Design the spindle that joins a gear wheel to the propeller above it on a small quadcopter. All heights are from the lower face of the lower bearing. Two ball bearings of 3 mm bore sit at 0 to 2.5 and 17.8 to 20.3 mm. The plastic wheel's hub, with a 3.00 mm bore, fills the space from -4.8 to 0 mm, and is fitted from the propeller's end. The propeller's hub starts at 20.55 mm; its bore is 3.02 mm, 7.35 mm deep, with a flat 1.22 mm from the axis above 23.6 mm. An M1.6 x 5 screw comes down through a 1.4 mm web at the end of that bore. The spindle turns at 7,400 rpm, carries 0.7 N of lift and 6.7 mN m, or 11 mN m for moments, and must stay in place with the propeller off. Outdoor use; 400,000 a year.

Lift pulls the spindle upward, so its foot has a head, 4.4 mm across and 0.9 mm thick, that bears on the wheel's hub. Heading this from stainless wire wastes far less metal than turning the whole length down from 4.4 mm bar.

Above the head a knurl of 3.08 mm over its crests bites into the 3.00 mm bore and carries the torque. It is the thickest part of the shank, so the wheel meets its real grip only there.

The shank is ground to 2.99 mm for an easy fit in the upper bearing. At the lower bearing it is 3.005 mm, a press fit that holds it up when the propeller is off.

The top has a flat 1.2 mm from the axis and 4.4 mm long, and an M1.6 thread 4.3 mm deep. The screw uses 3.6 mm of it. The thinnest wall, between thread and flat, is 0.4 mm.

CAD program (FreeCAD, mm):

```python
"""Propeller shaft. The knurl takes the wheel's torque; the head carries the lift into the wheel's hub. The tight seat holds it in with the propeller off.
The lower face of the lower bearing, the brief's zero, lies at z = 18 here."""

import FreeCAD as App
import Part
from FreeCAD import Vector

SEAM = 18
LEAD_IN = 0.3
BEARING_W = 2.5
SHAFT_D, SHAFT_FOOT, SHAFT_TOP, FLAT_Y = 2.99, 13.2, 45.9, 1.2
SEAT_D, SEAT_TOP = 3.005, SEAM + BEARING_W  # 3 m5, tight in the lower bearing
SHAFT_HEAD_D, SHAFT_HEAD_H, KNURL_D, KNURL_TOP, PROP_FLAT_FOOT = 4.4, 0.9, 3.08, 17.2, 41.5
PROP_SCREW_D = 1.6
PROP_THREAD = 4.3
PROP_DRILLED = 5


def shaft_head():
    """The head's half section, from the axis to the shank."""
    r, under, c = SHAFT_HEAD_D / 2, SHAFT_FOOT - SHAFT_HEAD_H, LEAD_IN
    return [(0, under), (r - c, under), (r, under + c), (r, SHAFT_FOOT), (KNURL_D / 2, SHAFT_FOOT)]


# The knurl is drawn smooth, at its crests
section = shaft_head() + [
    (KNURL_D / 2, KNURL_TOP), (SEAT_D / 2, KNURL_TOP + LEAD_IN), (SEAT_D / 2, SEAT_TOP), (SHAFT_D / 2, SEAT_TOP + LEAD_IN),
    (SHAFT_D / 2, SHAFT_TOP - LEAD_IN), (SHAFT_D / 2 - LEAD_IN, SHAFT_TOP), (0, SHAFT_TOP)]
points = [Vector(x, 0, z) for x, z in section]
profile = Part.Face(Part.makePolygon(points + points[:1]))
shaft = profile.revolve(Vector(0, 0, 0), Vector(0, 0, 1), 360)

shaft = shaft.cut(Part.makeBox(SHAFT_D, 1, SHAFT_TOP - PROP_FLAT_FOOT, Vector(-SHAFT_D / 2, FLAT_Y, PROP_FLAT_FOOT)))
shaft = shaft.cut(Part.makeCylinder(PROP_SCREW_D / 2, PROP_THREAD, Vector(0, 0, SHAFT_TOP - PROP_THREAD)))  # M1.6
shaft = shaft.cut(Part.makeCylinder(1.25 / 2, PROP_DRILLED, Vector(0, 0, SHAFT_TOP - PROP_DRILLED)))

result = shaft.removeSplitter()
Part.show(result)
```
